A carbon pusher propeller is held on a two-stroke engine's shaft by six M5 bolts on a 34 mm circle. We need the piece that goes between the bolt heads and the propeller, 40 a year.

The propeller's hub is 62 mm across with a flat face, and its bolt holes are 5.3 mm. The shaft's 10 mm pilot passes through the hub and may stand up to 5 mm beyond it. The heads are 8.5 mm across.

Each bolt is tightened to about 2.5 kN, so that friction at the shaft's face carries the engine's 13 N m and its pulses. Thrust presses the propeller toward the engine, away from this piece. It turns at up to 5,000 rpm, outdoors, in exhaust, and comes off whenever the propeller is changed.

Bare M5 heads would press on the carbon with 2.5 kN over about 35 mm², or 72 MPa, and sink in until the bolts lose their tension. A plate spreads the same force: 15 kN over 1,680 mm² is about 9 MPa.

It is a plain disc, 50 mm across and 5 mm thick. The bolt heads reach 21 mm from the centre, so 25 mm supports them fully and still stays inside the 62 mm hub. At 5 mm the pilot ends flush with its outer face.

I turn it from 7075-T6 bar, because a round part centred on its bore runs true at 5,000 rpm. The 10.1 mm bore locates it on the pilot, and six 5.5 mm holes are drilled for the bolts. The outer edges are chamfered by 0.4 mm, so they don't cut the carbon or the hands that change it. Last, the plate is anodised, because bare 7075 corrodes outdoors, and faster where it touches carbon.

The model, in build123d:

```python
"""Pusher plate."""

import math
from build123d import *

PUSHER_PLATE = (50, 5)
PUSHER_PCD = 34
PUSHER_PILOT = 10
UP = (Align.CENTER, Align.CENTER, Align.MIN)


def ring_of(pcd, count=6):
    return [(pcd / 2 * math.cos(k * math.tau / count), pcd / 2 * math.sin(k * math.tau / count)) for k in range(count)]


M5_HOLE = 5.5


def bush(outside, inside, long):
    """A turned sleeve from z = 0 upward, with its outer edges broken."""
    with BuildPart() as piece:
        Cylinder(outside / 2, long, align=UP)
        chamfer(piece.edges().filter_by(GeomType.CIRCLE), 0.4)
        Cylinder(inside / 2, long, align=UP, mode=Mode.SUBTRACT)
    return piece.part


size = PUSHER_PLATE
bore_d = PUSHER_PILOT
pcd = PUSHER_PCD
hole = M5_HOLE

with BuildPart() as piece:
    add(bush(size[0], bore_d + 0.1, size[1]))
    with Locations(*ring_of(pcd)):
        Cylinder(hole / 2, size[1], align=UP, mode=Mode.SUBTRACT)

result = piece.part
```
